This saddle reinforces a boat's 3.5 mm ASA stern deck under a sensor arch; 20 a year, in sun and spray. The deck's top lies 184 mm above the joint plane, its sides lean in 15°, its transom 5°, its corners have an 18 mm radius, and the joint's flange reaches 12.5 mm up. With x aft from the bow and y to starboard, the sides at height 6.5 stand at y ±316 at x 3327 and close in by 6.4° each towards the transom, which is at x 3526 at that height. Each arch foot pulls with 0.5 kN through six M8 bolts, at (−116, 154), (−78, 96), (62, 90), (122, 108), (50, 133) and (−55, 154) aft and up the side from x 3327, height 6.5, with a 20 mm cable hole at (−8, 118) and four M4 screws at (−114, 74), (−36, 46), (36, 47) and (108, 63). On top are two 180 mm ports at x 3331, y ±100, under a hatch with fourteen M5 screws within 250 × 416, and an M16 antenna at (3133, 230); the transom carries a handle (four M6, 194 × 50, centred at y 0, height 108), two M8 bracket bolts at y −172, heights 75 and 115, and an M12 vent at y 172, height 130.

The saddle must follow a formed deck on three sides and the top, so I thermoform it in the same ASA, 3.2 mm thick. It bonds well and expands with the deck, and together they make 6.7 mm under the arch's bolts.

Two formed parts never nest exactly. I leave 0.8 mm for adhesive at the sides and transom, but only 0.2 mm on top, so the saddle seats there and sets its own height. Its inner corners have a 12.8 mm radius, tighter than the deck's 18, so they stay clear of it.

The leaning sides and transom let it off the plug. The lower edge stops 25 mm above the joint plane, clear of the flange. The front edge slopes from x 3070 near the top to 3158 at the bottom.

The two ports are routed and the smaller holes drilled, all on the deck's own positions, so bolts pass straight through both skins.

The part in FreeCAD (millimetres):

```python
"""Arch base."""

import math
import FreeCAD as App
import Part
from FreeCAD import Vector

LENGTH = 3556
PLAN = [(95, 54), (640, 21), (1630, 6.2), (12200, 0), (7100, -6.4)]  # the flange's edge from the stem aft: radius, heading at its end
FLANGE_OUT = 30
FLANGE_T = 10
FLANGE_REBATE = 6.15
REBATE_GLUE = 0.15
SEAL_GAP = 5
FLANGE_TOP = SEAL_GAP / 2 + FLANGE_T
RIM = FLANGE_TOP - FLANGE_REBATE + REBATE_GLUE  # the shells' edges lie this far from the sheer
DECK_H = 184  # above the sheer, aft
STERN_FLAT, STERN_LEAN, TRANSOM_LEAN = 3040, 15, 5  # aft of this x the deck's sides are plane
BASE_T, BASE_GAP, BASE_PLAY, BASE_EDGE = 3.2, 0.2, 0.8, 12  # it seats on the deck's top; the glue in its walls and tighter corners takes up the shells' scatter
BASE_LOW, BASE_KNEE, BASE_FRONT_TOP, BASE_FRONT_LOW = 25, 170, 3070, 3158
FOOT_BOLTS, FOOT_DUCT = [(-116, 154), (-78, 96), (62, 90), (122, 108), (50, 133), (-55, 154)], (-8, 118)
FOOT_SCREWS = [(-114, 74), (-36, 46), (36, 47), (108, 63)]
DUCT_D = 20
CLEAR = {4: 4.5, 5: 5.5, 6: 6.6, 8: 9, 12: 12.5, 16: 16.5}
STERN_HATCH_X = 3331
STERN_PORT_Y = 100
STERN_PORT_D = 180
STERN_SCREWS = [(x, y) for x in (-125, 125) for y in (-208, -104, 0, 104, 208)] + [(x, y) for x in (-42, 42) for y in (-208, 208)]
HANDLE_H = 108
HANDLE_SPAN = 194
HANDLE_BOLT_SPAN = 50
WHIP = (3133, 230)
REFLECTOR_Y = -172
MOUNT_H = 45
MOUNT_BOLTS = (30, 70)
VENT = (172, 130)


def sin(degrees):
    return math.sin(math.radians(degrees))


def cos(degrees):
    return math.cos(math.radians(degrees))


def tan(degrees):
    return math.tan(math.radians(degrees))


def to_port(p):
    return Vector(p.x, -p.y, p.z)


def plan_at(x, inset=0):
    """The point that lies inset from the starboard edge, square to x on its straight aft part, and the way outward."""
    outward = lambda a: Vector(-sin(a), cos(a), 0)
    point, heading = Vector(0, 0, 0), 90
    for radius, end in PLAN:
        point = point + (outward(end) - outward(heading)) * radius
        heading = end
    point = point + Vector(cos(heading), sin(heading), 0) * ((x - point.x) / cos(heading)) - outward(heading) * inset
    return point, outward(heading)


def frame(origin, x_dir, z_dir):
    return App.Placement(origin, App.Rotation(x_dir, z_dir.cross(x_dir), z_dir, "ZXY"))


def on_deck(x, y=0):
    """A place on the deck's flat top aft, with z square to it."""
    return App.Placement(Vector(x, y, DECK_H), App.Rotation())


def deck_body(grow, lift, low=-25, edge=BASE_EDGE):
    """The deck's stern as a solid, grow outside its skin, or lift at the top."""

    def level(h):
        inset = FLANGE_OUT + (h - RIM) * tan(STERN_LEAN) - grow / cos(STERN_LEAN)
        point = plan_at(STERN_FLAT, inset)[0] + Vector(0, 0, h)
        way = Vector(cos(PLAN[-1][1]), sin(PLAN[-1][1]), 0)
        transom = LENGTH - FLANGE_OUT - (h - RIM) * tan(TRANSOM_LEAN) + grow / cos(TRANSOM_LEAN)
        corner = point + way * ((transom - point.x) / way.x)
        return [point, corner, to_port(corner), to_port(point)]

    lower, upper = level(low), level(DECK_H + lift)
    outlines = [lower, upper]
    for k in range(4):
        n = (k + 1) % 4
        outlines.append([lower[k], lower[n], upper[n], upper[k]])
    faces = [Part.Face(Part.makePolygon(points + points[:1])) for points in outlines]
    body = Part.Solid(Part.Shell(faces))
    edges = [e for e in body.Edges if e.CenterOfMass.z > low + 1 and e.CenterOfMass.x > STERN_FLAT + 1]
    return body.makeFillet(edge + grow, edges)


def stern_side(side):
    """The plane of the deck's side at the stern; x runs aft and z outward."""
    point, way = plan_at(3330, FLANGE_OUT)
    if side < 0:
        point, way = to_port(point), to_port(way)
    normal = way * cos(STERN_LEAN) + Vector(0, 0, sin(STERN_LEAN))
    return frame(point + Vector(0, 0, RIM), Vector(cos(PLAN[-1][1]), side * sin(PLAN[-1][1]), 0), normal)


BASE_OUT, BASE_TOP = BASE_PLAY + BASE_T, BASE_GAP + BASE_T


def on(place, points):
    return [place * App.Placement(Vector(x, y, 0), App.Rotation()) for x, y in points]


def corners(length, width):
    return [(x * length / 2, y * width / 2) for x in (-1, 1) for y in (-1, 1)]


def on_transom(y, h):
    """A place on the transom of the deck: x across, y up and z outward."""
    origin = Vector(LENGTH - FLANGE_OUT - (h - RIM) * tan(TRANSOM_LEAN), y, h)
    return frame(origin, Vector(0, 1, 0), Vector(cos(TRANSOM_LEAN), 0, sin(TRANSOM_LEAN)))


def at_foot(side, points):
    return on(stern_side(side), [(x, -side * up) for x, up in points])


def at_feet(points):
    return at_foot(-1, points) + at_foot(1, points)


STERN_HANDLE = on_transom(0, HANDLE_H)
HANDLE_BOLTS = corners(HANDLE_SPAN, HANDLE_BOLT_SPAN)
STERN_DECK = on_deck(STERN_HATCH_X)
MOUNT = on_transom(REFLECTOR_Y, MOUNT_H)


def through(places, d, out, t):
    """Holes through a shell whose face is out from the places."""
    hole = Part.makeCylinder(d / 2, t + 4, Vector(0, 0, out - t - 2))
    return [hole.transformed(place.toMatrix()) for place in places]


def stern_holes(out, t):
    """The holes that pass through the arch's base and the deck under it."""
    mount = on(MOUNT, [(0, up) for up in MOUNT_BOLTS])
    sets = (
        (at_feet(FOOT_BOLTS) + mount, CLEAR[8]),
        (on(STERN_HANDLE, HANDLE_BOLTS), CLEAR[6]),
        (at_feet(FOOT_SCREWS), CLEAR[4]),
        (at_feet([FOOT_DUCT]), DUCT_D),
        (on(STERN_DECK, STERN_SCREWS), CLEAR[5]),
        (on(STERN_DECK, [(0, -STERN_PORT_Y), (0, STERN_PORT_Y)]), STERN_PORT_D),
        ([on_deck(*WHIP)], CLEAR[16]),
        ([on_transom(*VENT)], CLEAR[12]),
    )
    return [hole for places, d in sets for hole in through(places, d, out, t)]


BASE_SIDE = [(BASE_FRONT_TOP, BASE_KNEE), (BASE_FRONT_LOW, BASE_LOW), (LENGTH, BASE_LOW), (LENGTH, 300), (BASE_FRONT_TOP, 300)]  # its outline from the side
BASE_HOLES = stern_holes(BASE_OUT, BASE_T)

outline = [Vector(x, -500, z) for x, z in BASE_SIDE]
extent = Part.Face(Part.makePolygon(outline + outline[:1])).extrude(Vector(0, 1000, 0))

base = deck_body(BASE_OUT, BASE_TOP).common(extent)
base = base.cut(deck_body(BASE_PLAY, BASE_GAP))
base = base.cut(BASE_HOLES)

result = base
Part.show(result)
```
